Four of these connect two 18650 cells to a circuit board in a thrown robot, 2,000 a year. The board lies behind the battery bay's floor.

Measured from the floor's inner face, at the end of one cell:
- The cell's axis is 9.4 mm up; the bay is 18.6 mm deep.
- Cells are 64.8 to 65.3 mm long and move between moulded stops 65.6 mm apart. The stops leave a gap 7.6 mm wide, centred on the cell.
- The bay's end wall is 3.1 mm behind the stops' faces at the floor.
- Below, a slot 2.8 × 1 mm goes through the 2 mm floor, and a slot 3 × 0.8 mm through the board, which lies 5.8 to 6.8 mm down.
- Current: 9 A peak.
- The stops take the landing; the contact only has to follow the cell.

One strip has to be conductor, spring and solder pin, and phosphor bronze does all three. The blank is laser-cut from 0.3 mm strip, formed, and nickel-plated against corrosion.

A 2.6 mm wide tab, 7.8 mm long, passes through floor and board and stands 1 mm beyond the board for soldering. Its shoulders rest on the bay floor and set the height. Above them the strip is 7 mm wide, 0.3 mm clear of each stop. It runs up the end wall, turns over, and comes back down as an 8 mm leaf. The tip is bent away, so a rounded crown meets the cell within about half a millimetre of its axis and does not catch as the cell slides in.

The crown stands 4.24 mm from the back, 1.14 mm past the stops, so a cell can never press it flat. A centred 65 mm cell bends each leaf 0.84 mm. When a 64.8 mm cell slides 0.8 mm from one stop to the other, the far leaf stays bent 0.34 mm, so it reaches the cell wherever that lies. This takes a second bend of 76° and a third of 44°. With 81° and 39° the crown would stand only 0.45 mm past the stops: a 64.8 mm cell against one stop would stand 0.35 mm clear of the far leaf, a 65 mm cell 0.15 mm, and a landing could cut the power. A cell on its stop stresses the near leaf to about 300 MPa, so the strip is hard-rolled. The contact is still to be tested.

The model, in FreeCAD:

```python
"""Cell contact. Lies with its back on z = 0, from the solder tab at x = 0; the leaf folds back over it."""

import math

import FreeCAD as App
import Part
from FreeCAD import Vector

SIDES = (1, -1)
CONTACT_T, CONTACT_W, CONTACT_TAB, CONTACT_R = 0.3, 7, 2.6, 0.6
CONTACT_BENDS, CONTACT_FLATS = (90, 76, 44), (24.7, 0.5, 8, 1.3)  # from the solder tab to the tip
CONTACT_TAB_L = 7.8


def along(way):
    return Vector(math.cos(math.radians(way)), 0, math.sin(math.radians(way)))


at, way = Vector(0, -CONTACT_W / 2, CONTACT_T / 2), 0
side = along(90) * (CONTACT_T / 2)
edges = [Part.makeLine(at - side, at + side)]
for flat, bend in zip(CONTACT_FLATS, (*CONTACT_BENDS, 0)):
    end = at + along(way) * flat
    side = along(way + 90) * (CONTACT_T / 2)
    edges += [Part.makeLine(at + side * k, end + side * k) for k in SIDES]
    at = end
    if bend:
        centre = at + along(way + 90) * (CONTACT_R + CONTACT_T / 2)
        for k in SIDES:
            radius = CONTACT_R + CONTACT_T * (k < 0)
            points = [centre - along(way + 90 + turn) * radius for turn in (0, bend / 2, bend)]
            edges.append(Part.Arc(*points).toShape())
        way += bend
        at = centre - along(way + 90) * (CONTACT_R + CONTACT_T / 2)
edges.append(Part.makeLine(at - side, at + side))

profile = Part.Face(Part.Wire(Part.sortEdges(edges)[0]))
contact = profile.extrude(Vector(0, CONTACT_W, 0))
for s in SIDES:
    y = s * (CONTACT_W + CONTACT_TAB) / 2 - CONTACT_W / 2
    contact = contact.cut(Part.makeBox(CONTACT_TAB_L, CONTACT_W, 1, Vector(0, y, -0.5)))

result = contact
Part.show(result)
```
